- Holds a driven rover wheel at its distance from the shaft's outer bearing.
- Shaft: 19.96 mm in diameter, turning at 14 rpm with bearing ring and wheel.
- Inboard neighbour: the bearing's inner ring, 28.2 mm outside, in a housing that stands still and ends 7.8 mm short of the ring's end face.
- Outboard neighbour: the wheel's hub, 42 mm outside. Its end face is 87.2 mm from the ring's.
- A screw in the shaft's end clamps the hub inward with up to about 6 kN. Shaft and key carry the wheel's weight and torque.
- Dusty, dry. Two a year.

Only endwise force passes through this part, so it is a plain sleeve 87.2 mm long. The outside is 28 mm, which covers nearly the whole face of the inner ring. On its loose bore the sleeve can sit 0.27 mm off centre and so stand 0.17 mm past the ring's edge, but the housing ends 7.8 mm further inboard, so the sleeve can't rub on it. The bore is 20.5 mm, about half a millimetre over the shaft, which lets it slide on past dust and small burrs.

The section is 286 mm², and 225 mm² at the chamfered ends, so 6 kN gives at most 27 MPa. Aluminium is ample and saves two thirds of the weight of steel. Turning from bar keeps the end faces square to the bore; a sawn tube with skewed ends would push the hub over to one side as the screw is tightened. Both ends have 0.4 mm chamfers.

The part in OpenSCAD (millimetres):

```openscad
// Wheel spacer.

$fn = 96;

LEAD_IN = 0.4;  // chamfer of bores, spigots and shaft ends
TUBE = 25;  // square frame tube
HALF = TUBE / 2;
RAIL_Y = 180;
RAIL_IN = RAIL_Y - HALF;
SHAFT = 20;
FRONT_HUB_Y = 288;
UNIT_HIGH = 33.3;

module spacer(outside, bore, length, edge = LEAD_IN) {
    ro = outside / 2;
    ri = bore / 2;
    rotate_extrude()
        polygon([
            [ri + edge, 0],
            [ro - edge, 0],
            [ro, edge],
            [ro, length - edge],
            [ro - edge, length],
            [ri + edge, length],
            [ri, length - edge],
            [ri, edge]
        ]);
}

spacer(28, SHAFT + 0.5, FRONT_HUB_Y - RAIL_IN - UNIT_HIGH);
```
